The lower body of a plant watering robot is a box between a floor plate and a deck. Its right side is a door, so this closed left side must steady the front and rear walls and keep drips out.

Requirements (datum: floor's top face, mid-length; x forward, mm):

- Fill the side from x -100 to 100, up to the deck's underside at 84.
- Locate in two slots in the edge of the 4 mm floor, 14.2 long and 3 deep, centred at x ±25.
- Meet the ends of the front and rear walls, 3 in from the body's side face.
- Pass over a mounting block from x -76 to -46. It is 6 high, from sheet that can be 0.5 thicker, and sticks out past the wall.
- Stay clear of what lies against the floor's underside: a motor bracket from x -74 to -27, partly under the rear slot, and a hood from x -9 forward, under the front one.
- No need to carry the deck, which stands on four posts and is not fixed to this wall.
- Stand damp air and drips.
- Quantity: one a year.

A flat panel does this job, so I laser-cut it from 3 mm acrylic and cement it to the floor and both end walls. The posts carry the deck, so 3 mm is thick enough. The cemented edges steady the end walls, and the lower one runs along most of the length.

Two tabs, 14 mm wide and 3 mm deep, drop into the floor's slots with 0.2 mm of play and end 1 mm short of its underside. They set the wall's place while the cement cures. Tabs as deep as the floor would have no room below: 4 mm acrylic can be 0.2 mm thin, and then the rear tab would land on the motor bracket and hold the wall 0.2 mm off the floor. At 3 mm deep, the tabs stay 0.8 mm clear of bracket and hood even in that sheet.

The notch over the block is 30.4 mm long and 6.6 mm high. That leaves 0.1 mm over the thickest block; a notch of 6 mm would hold the wall off the floor.

The model, in build123d:

```python
"""Left wall, lying on its outer face: x runs forward, and y up from the floor's top face."""

from build123d import *

WALL = 3
PLATE = 4
BLOCK_T = 6
PLAY = 0.2
BLOCK_PLAY = 0.6  # in a notch over the thickest sheet, whose thickness varies
BODY_L = 200
LOWER_H = 84
HALF_L = BODY_L / 2
TAB_W = 14
TAB_DEPTH = PLATE - 1  # clear of the motor bracket and the hood, even in a thin floor
SIDE_TAB_X = 25
BLOCK_X0 = -76
BLOCK_X1 = -46
SIDES = (-1, 1)


def span(x0, x1, y0, y1):
    """A rectangle between its edges."""
    corners = [(min(x0, x1), min(y0, y1)), (max(x0, x1), min(y0, y1)), (max(x0, x1), max(y0, y1)), (min(x0, x1), max(y0, y1))]
    return Face(Wire.make_polygon(corners))


# A plain wall opposite the door
with BuildPart() as part:
    with BuildSketch():
        add(span(-HALF_L, HALF_L, 0, LOWER_H))
        with Locations([(way * SIDE_TAB_X, 0) for way in SIDES]):
            Rectangle(TAB_W, 2 * TAB_DEPTH)
        add(span(BLOCK_X0 - PLAY, BLOCK_X1 + PLAY, 0, BLOCK_T + BLOCK_PLAY), mode=Mode.SUBTRACT)  # over the motor block
    extrude(amount=WALL)

result = part.part
```
